The maker needs a place for type and rating on a small pneumatic tool with a 36 mm square aluminium body.

- It goes on the top face and should also show from both sides.
- The body's long edges have a 0.5 mm radius.
- On top are two rows of screw holes with 4.6 mm countersinks, 18 and 48 mm from the rear face. That leaves 25.4 mm clear between them.
- It may cover one spare screw hole on each side, 23 mm from the rear face and 4 mm below the top face, also with a 4.6 mm countersink, but must add no more than 0.2 mm to a face, since brackets bolt there.
- It meets oil mist, grease and plastic dust, and is wiped often.
- 3,000 a year, put on by hand after the tool is tested.

A self-adhesive PET film, 0.1 mm thick, stands oil and wiping and stays within the 0.2 mm allowed under a bracket. It is cut flat, then folded by hand over the two edges; the film is thin enough to follow their 0.5 mm radius.

It is 18 mm wide and sits 26.5 mm from the rear face. It crosses the full top face and comes 6 mm down each side, which makes it visible from there and gives the adhesive a hold past the bend. The lower corners are rounded to 3 mm, because a square corner is where a wiped label starts to lift.

A film 25 mm wide would just fit between the countersinks on top, but the rear one of these corners on each side would lift all the same: it would lie over the mouth of the spare screw hole, whose countersink reaches 6.3 mm down, 0.3 mm past the film's lower edge, so it would have nothing to stick to. At its 18 mm, the film clears the countersinks on the sides and on top by 1.2 mm, and has to be placed by hand to within that.

The part in CadQuery (millimetres):

```python
"""Label, folded as it sits on the body.

X runs along the body's axis toward its rear face, from the label's front edge at x = 0; the top face is at z = 18.
"""

import cadquery as cq

SIDE = 36
EDGE_R = 0.5  # corners of the extruded bar
LABEL_W = 18  # the rear edge sits 26.5 mm from the body's rear face, clear of all screw holes
LABEL_DROP = 6
LABEL_T = 0.1
LABEL_R = 3

bar = cq.Workplane("YZ").rect(SIDE, SIDE).extrude(LABEL_W).edges("|X").fillet(EDGE_R)
below = cq.Workplane("YZ").center(0, -LABEL_DROP).rect(2 * SIDE, SIDE).extrude(LABEL_W)

label = (
    cq.Workplane("YZ")
    .rect(SIDE + 2 * LABEL_T, SIDE + 2 * LABEL_T)
    .extrude(LABEL_W)
    .edges("|X")
    .fillet(EDGE_R + LABEL_T)
    .cut(bar)
    .cut(below)
    .edges("|Y")
    .edges("<Z")
    .fillet(LABEL_R)
)

result = label
```
